A panel filter 762 mm long slides into a housing on two runners, which then lift it against its seal. Design the runner. Distances run inward from the housing's service end wall; the far wall is at 821 mm and the filter must stop with its far end at 791.5 mm. The runner lies in a trough 21 mm wide inside. Above the trough's floor, the filter's underside is at 27 mm while it slides, 32.5 mm sealed and 35 mm at most. Below the runner a wedge, 15 mm wide, is pulled towards the service end. It is 8 mm thick, with five ramps that rise 9 mm at 1 in 4 and end in 10 mm flats; at full lift their feet are at 68 mm and every 152 mm beyond. Ahead of them the wedge has a head 17 mm high, which at full lift reaches from the service wall to 55 mm; an M6 screw through that wall pulls it, on an axis 10 mm above the trough's floor. The service wall ends 26 mm above the trough's floor, where the filter's opening begins. Each runner presses up with 0.63 kN. It works in clean nitrogen without lubricant.

Acetal slides dry, so it suits a gas space that allows no grease. The shape is one profile, milled from plate to 20 mm width, which leaves 0.5 mm a side in the trough.

With the filter at 27 mm and the wedge 8 mm thick, the runner is 19 mm deep at its feet: a 10 mm body and five 9 mm teeth. The teeth repeat the wedge's 152 mm pitch and 1 in 4 slope, so all five lift together and the filter stays level. When sealed, each pair of slopes overlaps by about 13 mm: 630 N over 5 x 13 x 15 mm is 0.65 MPa.

The wedge drags the runner towards the service wall, so its end bears there. The body alone would overlap that wall by only 1 mm at full lift; a nose 3 mm deeper makes it 4. While the filter slides, the nose stands 1 mm over the wedge's screw and ends 10 mm short of its head.

At the far end a 10 mm high stop ends the filter's travel, with its upright face at 791.5 mm. A plain milled foot with a 3 mm radius that begins there would put the face at 794.5 mm, and let the filter's square edge climb and run up to 3 mm too far. So a half-round groove of 3 mm radius is milled into the foot instead, level with the face that the filter slides on; the filter's end meets the 4 mm of upright face above it. The length is 819 mm, which leaves 2 mm of end play.

The part in OpenSCAD (millimetres):

```openscad
// Filter skid. The filter lies on z = 0, against the stop at the far end. Its nose, on x = 0, bears on the service end wall, and distances inward from there run along -x.

$fn = 96;

SHEET = 1.5;
CORNER = 3;  // radius of milled corners
FILTER = [762, 305, 69];
PLENUM_X = 412;
PLENUM_IN = PLENUM_X - SHEET;
SKID_W = 20;
SKID_T = 10;
SKID_STOP = 10;
SKID_NOSE = 3;
SKID_END_PLAY = 2;
// the ramps rise 1 in 4
RAMPS = 5;
RAMP_PITCH = 152;
RAMP_H = 9;
RAMP_RUN = 4;
RAMP_FLAT = 10;
LIFT_MAX = 8;
WEDGE_HEAD = 55;
RAMP_XS = [for (i = [0 : RAMPS - 1]) -WEDGE_HEAD - CORNER - RAMP_FLAT - i * RAMP_PITCH];  // their feet, from the wedge's end

function unit(v) = v / norm(v);

// The points that replace corner p, between its neighbours a and b.
function corner_points(a, p, b, r) =
    let (u = unit(a - p), v = unit(b - p))
    r == 0 ? [p] :
    r < 0 ? [p - r * u, p - r * v] :
    let (
        half = acos(u * v) / 2,
        sweep = 180 - 2 * half,
        centre = p + unit(u + v) * r / sin(half),
        start = p + u * r / tan(half) - centre,
        end = p + v * r / tan(half) - centre,
        n = ceil($fn * sweep / 360)
    )
    [for (i = [0 : n])
        centre + (start * sin(sweep * (1 - i / n)) + end * sin(sweep * i / n)) / sin(sweep)];

// A polygon; a corner [u, v, r] is rounded, or chamfered where r is negative.
module outline(corners) {
    n = len(corners);
    points = [for (c = corners) [c[0], c[1]]];
    polygon([for (i = [0 : n - 1])
        each corner_points(points[(i + n - 1) % n], points[i], points[(i + 1) % n],
                           len(corners[i]) == 3 ? corners[i][2] : 0)]);
}

thick = SKID_T + RAMP_H;
far = SKID_END_PLAY - 2 * PLENUM_IN;
stop = -PLENUM_IN - FILTER[0] / 2;  // upright face, at the filter's far end
feet = [for (x = RAMP_XS) x - LIFT_MAX * RAMP_RUN];
teeth = [for (x = feet) each [
    [x + RAMP_FLAT, -SKID_T, CORNER],
    [x + RAMP_FLAT, -thick],
    [x, -thick, 2 * CORNER],
    [x - RAMP_H * RAMP_RUN, -SKID_T, 2 * CORNER]
]];
nose = [
    [0, -SKID_T - SKID_NOSE],
    [-RAMP_FLAT, -SKID_T - SKID_NOSE],
    [-RAMP_FLAT - SKID_NOSE * RAMP_RUN, -SKID_T, 2 * CORNER]
];

module skid() {
    rotate([90, 0, 0])
        linear_extrude(height = SKID_W, center = true)
            difference() {
                outline(concat(
                    [[0, 0, -2]],
                    nose,
                    teeth,
                    [[far, -SKID_T], [far, SKID_STOP], [stop, SKID_STOP], [stop, 0]]
                ));
                // groove in the stop's foot, so that the filter's square edge has no radius to climb
                translate([stop, CORNER])
                    circle(r = CORNER);
            }
}

skid();
```
